Cloth, fibre mat and foam are picked up on slanted needles that slide 10 mm. Design the needle. Distances are from its tail, towards the point.

- Holder: blind 2 mm H7 bore, 10 mm deep. The tail stands on its floor, and the deepest 0.5 mm is only drilled, to 1.9 mm. An M3 set screw presses on the side at 4.5 mm.
- Guide: 2.12 mm bore in hard-anodised aluminium. It starts at 22.7 mm with the needle out and at 32.7 mm with it withdrawn. The needle also keeps the holder from turning.
- Exit in the gripping face: at 47 mm when out, 57 mm when withdrawn. The point must then be inside; when out, it should reach as far as that allows.
- Thrust: 27.5 N.
- It must part the fibres without cutting them, and wear slowly.
- 2,400 a year.

The exit sets the length. At 56 mm the point rests 1 mm inside when withdrawn and reaches 9 mm out.

The shaft is 1.98 mm, an easy fit in the H7 bore, with 0.07 mm each way in the guide. Up to 22.7 mm is unsupported between holder and guide. Even with pinned ends it would buckle only above 2.5 kN, so thrust is no concern.

The point tapers over 8 mm to a 0.2 mm flat. A long taper spreads the fibres, and the small flat avoids a cutting tip. Measured along the axis, the whole taper is outside the face when the needle is out.

The last 1 mm of the tail tapers too, so it clears the drilled end of the bore and the needle stands on the floor.

I use 420 stainless because it hardens: 53 HRC against wear in the guide. The needle is pointed from straight wire, hardened, ground centreless and polished, so that fibres slip off.

The model, in CadQuery:

```python
"""Needle. Here z runs from the point (0) to the tail (56), against the brief's distances."""

import cadquery as cq

EDGE = 0.3  # edge break and lead-in
NEEDLE_D, NEEDLE_POINT, NEEDLE_TIP = 1.98, 8, 0.2
NEEDLE_L = 56
NEEDLE_TAIL = 1


def turned(points):
    """The half section (radius, z) of a round piece."""
    return cq.Workplane("XZ").polyline(points).close()


r = NEEDLE_D / 2
needle = turned(
    [
        (0, 0),
        (NEEDLE_TIP / 2, 0),
        (r, NEEDLE_POINT),
        (r, NEEDLE_L - NEEDLE_TAIL),
        (r - EDGE, NEEDLE_L),
        (0, NEEDLE_L),
    ]
).revolve(360, (0, 0, 0), (0, 1, 0))

result = needle
```
